- Goes inside the end of a square tube that is screwed down through both walls, so that the screws can be tightened without crushing it.
- Tube: 40 × 40 × 3 aluminium, so 34 × 34 inside with 3 mm corner radii. Its end is open and is the datum.
- Two M8 screws pass through tube and plug at 25 and 125 mm from that end, on the tube's centreline.
- Clamping force: about 10 kN a screw. The tube sticks out 1.26 m beyond its support and gets knocked by pallets.
- It must slide in by hand, and both screws must find their holes.
- Dry hall, 3,000 a year.

The height matters most. It is 33.7 mm in a 34 mm tube: the plug slides in, and the wall bends by just 0.3 mm before it is backed up. Extruded tube can vary by as much, so the inside of each batch is measured and the height kept 0.3 mm below it.

A width of 33 mm leaves 0.5 mm on each side. The four long edges are chamfered 3 mm to clear the tube's rounded corners, so 27 mm of the block bears on the 28 mm that they leave flat. It has 12 mm of metal on each side of a 9 mm hole.

The length of 150 mm puts 25 mm beyond each screw. One block for both screws keeps the holes 100 mm apart, so lining up one lines up the other along the tube. Pushed in flush with the tube's end, it is in place lengthwise.

Sideways the tube's walls keep it in place. 9 mm holes let an 8 mm screw through only if they lie within 1 mm of each other, and the block can be off by no more than 0.5 mm. A block 25 mm wide would need no chamfers, but it could slide about 2.4 mm to each side before its edges met the tube's corners, and the screws could miss their holes.

It is sawn off 35 mm square 6061-T6 bar, milled to width and height, chamfered, and drilled in a jig. At 33 by 33.7 mm it looks square, and with the holes drilled through its width the wall would bend by 1 mm. So the jig's slot is 33.2 mm wide, and takes the block only with its height upright. No stock bar is 33.7 mm high, and a bar's own tolerance would use up the 0.3 mm gap. Aluminium in an aluminium tube doesn't start corrosion, and the block needs no finish, as nobody sees it.

The model, in build123d:

```python
"""Rail plug. x runs along the tube, whose open end is at x = 395; z points up along the screws, from the middle of the plug's height."""

import math
from collections import namedtuple
from build123d import *

HEADROOM = 14  # how far a cut reaches above its face
LEAD_IN = 0.8  # chamfer at the mouth of a milled seat
CLEARANCE = {3: 3.4, 4: 4.5, 5: 5.5, 6: 6.6, 8: 9, 10: 11, 12: 13.5, 16: 17.5, 20: 22, 24: 26}
COUNTERBORE = {4: 8, 6: 11, 8: 15, 10: 17, 12: 20, 16: 26, 24: 56}
Holes = namedtuple("Holes", "name way level spots d depth blind size pitch thread sink ream", defaults=(False, 0, 0, 0, 0, False))
Seat = namedtuple("Seat", "name way level at steps")  # steps: (diameter, depth); depth 0 only faces it
Pocket = namedtuple("Pocket", "name way level circles depth", defaults=(0,))
Facing = namedtuple("Facing", "name way level circles")  # an open face, for the face mill


def clear(name, way, level, spots, size, depth, sink=0):
    """Clearance holes for screws of that size; sink is the depth of a counterbore."""
    return Holes(name, way, level, spots, CLEARANCE[size], depth, size=size, sink=sink)


def sign(way):
    return -1 if way[0] == "-" else 1


def polar(radius, angle, centre=(0, 0)):
    return (centre[0] + radius * math.cos(math.radians(angle)), centre[1] + radius * math.sin(math.radians(angle)))


def grid(us, vs):
    return [(u, v) for u in us for v in vs]


def grown(circles, by):
    return [(u, v, r + by) for u, v, r in circles]


def corners(points):
    """The outline through corners (u, v) or (u, v, radius)."""
    if sum(p[0] * q[1] - p[1] * q[0] for p, q in zip(points, points[1:] + points[:1])) < 0:
        points = points[::-1]
    circles = []
    for before, here, after in zip(points[-1:] + points[:-1], points, points[1:] + points[:1]):
        p, r = Vector(here[:2]), here[2] if len(here) > 2 else 0
        a, b = (Vector(before[:2]) - p).normalized(), (Vector(after[:2]) - p).normalized()
        if r:
            p += (a + b).normalized() * r / math.sin(math.radians(a.get_angle(b)) / 2)
        circles.append((p.X, p.Y, math.copysign(r, b.cross(a).Z)))
    return circles


SIDE_RAIL = (40, 3)
SIDE_RAIL_X = (395, 1810)
SIDE_RAIL_SCREW_X = (420, 520)


def point(axis, level, spot=(0, 0)):
    u, v = spot[:2]
    return Vector({"X": (level, u, v), "Y": (u, level, v), "Z": (u, v, level)}[axis[-1]])


def sketch_plane(axis, level):
    return Plane(point(axis, level), point(axis, 0, (1, 0)), point(axis, -1 if axis[-1] == "Y" else 1))


def mount(way, level, spot=(0, 0), turn=0):
    """The place of a piece whose own z points that way."""
    return Plane(point(way, level, spot), point(way, 0, polar(1, turn)), point(way, sign(way))).location


def outline(circles):
    if len(circles) == 1:
        return Face(Wire.make_circle(circles[0][2], Plane((*circles[0][:2], 0))))
    lines = []
    for a, b in zip(circles, circles[1:] + circles[:1]):
        normal = math.degrees(math.atan2(b[1] - a[1], b[0] - a[0]) - math.acos((a[2] - b[2]) / math.dist(a[:2], b[:2])))
        lines.append((Vector(polar(a[2], normal, a)), Vector(polar(b[2], normal, b))))
    edges = []
    for (start, end), (following, _) in zip(lines, lines[1:] + lines[:1]):
        edges.append(Edge.make_line(start, end))
        if (following - end).length > 1e-6:
            edges.append(Edge.make_tangent_arc(end, end - start, following))
    return Face(Wire(edges))


def pad(axis, circles, start, end, draft=0, edge=0, mode=Mode.ADD):
    """Extrudes an outline along an axis; it narrows toward its end by the draft, and edge rounds that end."""
    section = sketch_plane(axis, start) * outline(circles)
    if not draft and not edge:
        return extrude(section, abs(end - start), point(axis, end - start).normalized(), mode=mode)
    top = sketch_plane(axis, end) * outline(grown(circles, -abs(end - start) * math.tan(math.radians(draft))))
    body = Solid.make_loft([section.outer_wire(), top.outer_wire()], True) if draft else Solid.extrude(section, point(axis, end - start))
    if edge:
        body = body.fillet(edge, body.edges().group_by(Axis((0, 0, 0), point(axis, end - start)))[-1])
    return add(body, mode=mode)


def spin(axis, profile, at=(0, 0), mode=Mode.ADD):
    """Revolves corners (radius, level) or (radius, level, fillet) about an axis."""
    along, out = point(axis, 1), point(axis, 0, (0, -1))
    section = Plane(point(axis, 0, at), out, out.cross(along)) * outline(corners(profile))
    return revolve(section, Axis(point(axis, 0, at), along), mode=mode)


def hole_profile(holes):
    """Radius and depth down one hole."""
    r, top = holes.d / 2, -1
    profile = [(0, top)]
    if holes.sink:
        profile += [(COUNTERBORE[holes.size] / 2, top), (COUNTERBORE[holes.size] / 2, holes.sink), (r, holes.sink)]
    elif holes.thread >= holes.depth:
        return profile + [(holes.size / 2, top), (holes.size / 2, holes.depth + 1), (0, holes.depth + 1)]
    elif holes.thread:
        profile += [(holes.size / 2, top), (holes.size / 2, holes.thread), (r, holes.thread)]
    else:
        profile += [(r, top)]
    depth = holes.depth if holes.blind else holes.depth + 1
    return profile + [(r, depth), (0, depth)]


def has_lead_in(seat, k):
    """A step is chamfered where its mouth lies in a face at least 7 wide."""
    return seat.steps[k][1] > 0 and (k == 0 or seat.steps[k - 1][0] - seat.steps[k][0] >= 14) and seat.steps[k][1] - (seat.steps[k - 1][1] if k else 0) >= 3


def seat_profile(seat):
    profile, mouth = [(0, -HEADROOM)], 0
    for k, (d, depth) in enumerate(seat.steps):
        lead = LEAD_IN * has_lead_in(seat, k)
        profile += [(d / 2 + lead, -HEADROOM)] * (k == 0) + [(d / 2 + lead, mouth)] * bool(k or lead) + [(d / 2, mouth + lead)] * bool(lead) + [(d / 2, depth)]
        mouth = depth
    return profile + [(0, mouth)]


def machine(cuts):
    """Takes faces, seats, pockets and holes out of the part that is being built."""
    drills = []
    for cut in cuts:
        out = sign(cut.way)
        if isinstance(cut, (Facing, Pocket)):
            pad(cut.way, cut.circles, cut.level - out * (cut.depth if isinstance(cut, Pocket) else 0), cut.level + out * HEADROOM, mode=Mode.SUBTRACT)
        elif isinstance(cut, Seat):
            spin(cut.way, [(r, cut.level - out * depth) for r, depth in seat_profile(cut)], cut.at, Mode.SUBTRACT)
        else:
            drill = Solid.revolve(Plane.XZ * outline(corners([(r, -depth) for r, depth in hole_profile(cut)])), 360, Axis.Z)
            drills += [mount(cut.way, cut.level, spot) * drill for spot in cut.spots]
    if drills:
        add(drills, mode=Mode.SUBTRACT, clean=False)


SIDE_RAIL_HOLES = [clear("screws", "+Z", SIDE_RAIL[0] / 2, grid(SIDE_RAIL_SCREW_X, (0,)), 8, SIDE_RAIL[0])]
RAIL_PLUG = (150, 33, 33.7)
RAIL_PLUG_CHAMFER = 3  # on the long edges, to clear the tube's rounded corners

with BuildPart() as plug:
    with Locations((SIDE_RAIL_X[0] + RAIL_PLUG[0] / 2, 0, 0)):
        Box(*RAIL_PLUG)
    chamfer(plug.edges().filter_by(Axis.X), RAIL_PLUG_CHAMFER)
    machine(SIDE_RAIL_HOLES)

result = plug.part
```
